- One of two facing blocks that carry a belt slider's idler; 1,000 a year.
- Datum: the idler's axis and the belt's centre plane.
- Flanged bearing: 12.7 mm body, 4.76 mm wide in all. Its flange, 13.9 x 1.1 mm, faces the belt and seats 10.47 mm from the centre plane.
- A carrier plate stands 17.5 mm from the axis. It has 6-32 clearance holes 11.5 mm from the centre plane, 4 mm above and below the axis, and 2 mm dowels 12.5 mm out and 12.5 mm above and below.
- Rail wall: 16.75 mm from the centre plane. Floor: 16.75 mm below the axis.
- Pulley rims: 14.5 mm radius, reaching 8.0 mm from the centre plane.
- The carriage stops on the block's side opposite the plate. Its fork is 6.5 mm deep and must not touch the rims.
- Belt load: 50 N a block, 150 N in a stall, away from the plate.

The bearing seat must stand true to the sole, so the block is milled from 6061-T6 with inner face, seat and outline in one set-up. The sole is then tapped and reamed in a jig.

The body is 6 mm thick and lies 0.28 mm from the rail's wall. A round nose of R9.5 leaves 3.15 mm round the 12.7 mm seat. It also stops the carriage early enough: 9.5 + 6.5 mm puts the fork's root 1.5 mm beyond the rims.

The base widens to 33 mm so that it reaches the dowels, which are pressed into 1.98 mm holes.

The screws fall 5 mm from the outer face, and a 3.5 mm thread there would break out of a 6 mm block. A land, 14 mm wide and 1.8 mm high, thickens the base just there. It leaves 1.1 mm beside the thread and still clears the rims by 0.7 mm.

The part in FreeCAD (millimetres):

```python
"""Pillow block.

The origin lies on the idler's axis, in the block's outer face, 16.47 mm from the belt's centre plane.
x points to the carrier plate and z to the belt.
"""

from math import sqrt

import FreeCAD as App
import Part
from FreeCAD import Vector

BORE = 12.7
CORNER_CIRCLE = 38.1
CORNER_SQUARE = CORNER_CIRCLE / sqrt(2)
SCREW_D = 3.5
TAP_DRILL, TAP_DEPTH, PILOT_DEPTH = 2.7, 7, 8.3  # of blind holes
SIDE = 38.1
WALL = 2.3
INSIDE = SIDE - 2 * WALL
INNER_R = 3
BLOCK_H, BLOCK_BASE, BLOCK_R, BLOCK_T = 17.5, 10, 9.5, 6
LAND_W, LAND_T = 14, 1.8  # a raised land behind each idler flange takes the block's screws
BLOCK_SCREW_SPAN, BLOCK_SCREW_GAP = 23, 8  # leaves 3 between hole and edge in the carrier plate
DOWEL_SQUARE = 25
DOWEL_TIGHT = 1.98
DOWEL_DEPTH = 6
SLIDE_W = INSIDE - 0.5
BLOCK_X = (CORNER_SQUARE - BLOCK_T) / 2
BLOCK_BACK_X = BLOCK_X + BLOCK_T
SIGNS = (-1, 1)


def four(width, height):
    return [(i * width / 2, j * height / 2) for i in SIGNS for j in SIGNS]


BLOCK_SCREWS, DOWELS = four(BLOCK_SCREW_SPAN, BLOCK_SCREW_GAP), four(DOWEL_SQUARE, DOWEL_SQUARE)
SOLE_SCREWS, SOLE_DOWELS = (
    [Vector(BLOCK_H, v, BLOCK_BACK_X - u) for u, v in holes if u > 0] for holes in (BLOCK_SCREWS, DOWELS)
)


def drills(mouths, diameter, depth):
    return [Part.makeCylinder(diameter / 2, depth, mouth, Vector(-1, 0, 0)) for mouth in mouths]


def edge_holes(body, mouths):
    """Blind tapped 6-32 holes."""
    return body.cut(drills(mouths, SCREW_D, TAP_DEPTH)).cut(drills(mouths, TAP_DRILL, PILOT_DEPTH))


def pillow_block_outline():
    shoulder = BLOCK_H - BLOCK_BASE
    sides = Part.makePolygon([
        Vector(0, BLOCK_R, 0),
        Vector(shoulder, BLOCK_R, 0),
        Vector(shoulder, SLIDE_W / 2, 0),
        Vector(BLOCK_H, SLIDE_W / 2, 0),
        Vector(BLOCK_H, -SLIDE_W / 2, 0),
        Vector(shoulder, -SLIDE_W / 2, 0),
        Vector(shoulder, -BLOCK_R, 0),
        Vector(0, -BLOCK_R, 0),
    ])
    nose = Part.Arc(Vector(0, -BLOCK_R, 0), Vector(-BLOCK_R, 0, 0), Vector(0, BLOCK_R, 0))
    return Part.Wire(sides.Edges + [nose.toShape()])


part = Part.Face(pillow_block_outline()).extrude(Vector(0, 0, BLOCK_T))
inner_corners = [
    edge
    for edge in part.Edges
    if abs(edge.CenterOfMass.x - (BLOCK_H - BLOCK_BASE)) < 0.001
    and abs(abs(edge.CenterOfMass.y) - BLOCK_R) < 0.001
]
land = Part.makeBox(BLOCK_BASE, LAND_W, LAND_T, Vector(BLOCK_H - BLOCK_BASE, -LAND_W / 2, BLOCK_T))

part = part.makeFillet(INNER_R, inner_corners).fuse(land).removeSplitter()
# push fit for an FR188, whose flange is trapped between block and pulley
part = part.cut(Part.makeCylinder(BORE / 2, BLOCK_T + 2, Vector(0, 0, -1)))
part = edge_holes(part, SOLE_SCREWS)
part = part.cut(drills(SOLE_DOWELS, DOWEL_TIGHT, DOWEL_DEPTH))

result = part
Part.show(result)
```
